A band of light runs round the waist of a delivery robot. Design the cover for its left flank; it should glow evenly and survive knocks from luggage.

It sits in a channel in the side shell, centred 631 mm above the floor, 27 mm high at the surface, 26 mm at the floor, 5 mm deep. Seen from above, the shell there is a rounded rectangle about the robot's axis: 186 mm to the side, 175 in front, 195 behind, a superellipse of exponent 5.

On the channel's floor lies an LED strip, 10 mm wide and 1.6 mm thick, 3 W. The cover ends at the rear panel's seam, x −147, and at the door's edge in front, x −164. The door swings past, with a 2.5 mm gap to the shell. 1,000 a year.

The cover must bend round two corners and hide the LEDs, so it is moulded to shape in opal polycarbonate, which scatters the light and takes knocks.

Its section is a shallow U: a 2 mm face on two legs. The legs stand on the channel's floor either side of the strip, so a knock goes into the shell and not into the LEDs. Both feet are parallel to the channel's floor, 4.9 mm under the shell's surface, which leaves a bond line of 0.1 mm throughout. For this the room behind the band ends 13 mm from its middle, where the shell is still upright. A room that ran on to 35 mm, where the shell is wider, would tilt the feet and open the gap along the flank from 0.1 mm at each leg's inner edge to 0.4 mm at the outer edge of the lower leg and 0.2 mm at that of the upper. The hollow is 20 mm high at the face, wide enough for the 10 mm strip.

The face stands 0.5 mm proud of the shell. Between LEDs and face there is only 1.8 mm, so evenness depends on the opal grade and must be tried on a lit sample.

The outside is 24.8 to 25.6 mm high, widening toward the floor, which gives draft and still drops into the channel. The rear end is flush with the shell's seam. The front end stops 1 mm short of the shell's edge, clear of the door.

The part in FreeCAD (millimetres):

```python
"""Left band lens."""

import math
import FreeCAD as App
import Part
from FreeCAD import Vector

SEAM = 0.8  # between fixed covers
BAND_Z, BAND_H = 631, 27
WAIST = (186, 175, 195, 5)  # half width, depth in front, depth behind, exponent
RING_POINTS = 56
CHANNEL = 5  # depth of the light channel
TAPE = 0.1  # bond line of lenses, strips and sensors
SPLIT_X = 147  # seams of the side shells
DOOR_X, DOOR_GAP = 164, 2.5
FAR = 300  # beyond any cover


def skin_point(k, z, inset=0.0):
    """Point k of the upright waist's section, counted from the middle of the back."""
    half, front, rear, n = WAIST
    u, v = math.sin(2 * math.pi * k / RING_POINTS), math.cos(2 * math.pi * k / RING_POINTS)
    size, depth = (abs(u) ** n + abs(v) ** n) ** (-1 / n), rear if v > 0 else front
    normal = Vector(math.copysign(abs(u) ** (n - 1), u) / half, math.copysign(abs(v) ** (n - 1), v) / depth, 0)
    normal.normalize()
    return Vector(half * u * size, depth * v * size, z) - normal * inset


def ring(points):
    """A closed curve through a section's points, which starts on the right flank."""
    points = points[RING_POINTS // 4:] + points[:RING_POINTS // 4]
    tangent = (points[1] - points[-1]) * 0.5
    curve = Part.BSplineCurve()
    curve.interpolate(
        Points=[*points, points[0]],
        Parameters=[float(i) for i in range(RING_POINTS + 1)],
        InitialTangent=tangent,
        FinalTangent=tangent,
    )
    return Part.Wire([curve.toShape()])


def skin_loft(levels):
    """A body through levels (z, depth under the skin)."""
    rings = [ring([skin_point(k, z, inset) for k in range(RING_POINTS)]) for z, inset in levels]
    return Part.makeLoft(rings, True, True)


def lens_room():
    """What lies behind the light band."""
    floor = CHANNEL - TAPE
    half = [(10, 1.5), (10.5, floor), (13, floor)]  # past the legs, but within the upright waist: their feet lie flat on the channel's floor
    return skin_loft([*[(BAND_Z - z, inset) for z, inset in reversed(half)], *[(BAND_Z + z, inset) for z, inset in half]])


def lens_ring():
    """The light band's section all round: a face of 2 mm on two legs that are bonded to the channel's floor."""
    edge = BAND_H / 2 - 0.6
    outside = skin_loft([(BAND_Z - edge, 6), (BAND_Z - edge + 0.5, -0.5), (BAND_Z + edge - 0.5, -0.5), (BAND_Z + edge, 6)])
    return outside.cut(lens_room())


def make_left_band_lens():
    bottom = BAND_Z - BAND_H / 2
    side = Part.makeBox(FAR, 2 * FAR, BAND_H, Vector(-SPLIT_X - SEAM / 2 - FAR, -FAR, bottom))
    # the door's sides are upright at the height of the band
    door_half = DOOR_X + DOOR_GAP + 1
    door = Part.makeBox(2 * door_half, FAR, BAND_H, Vector(-door_half, -FAR, bottom))
    return lens_ring().common(side).cut(door)


result = make_left_band_lens()
Part.show(result)
```
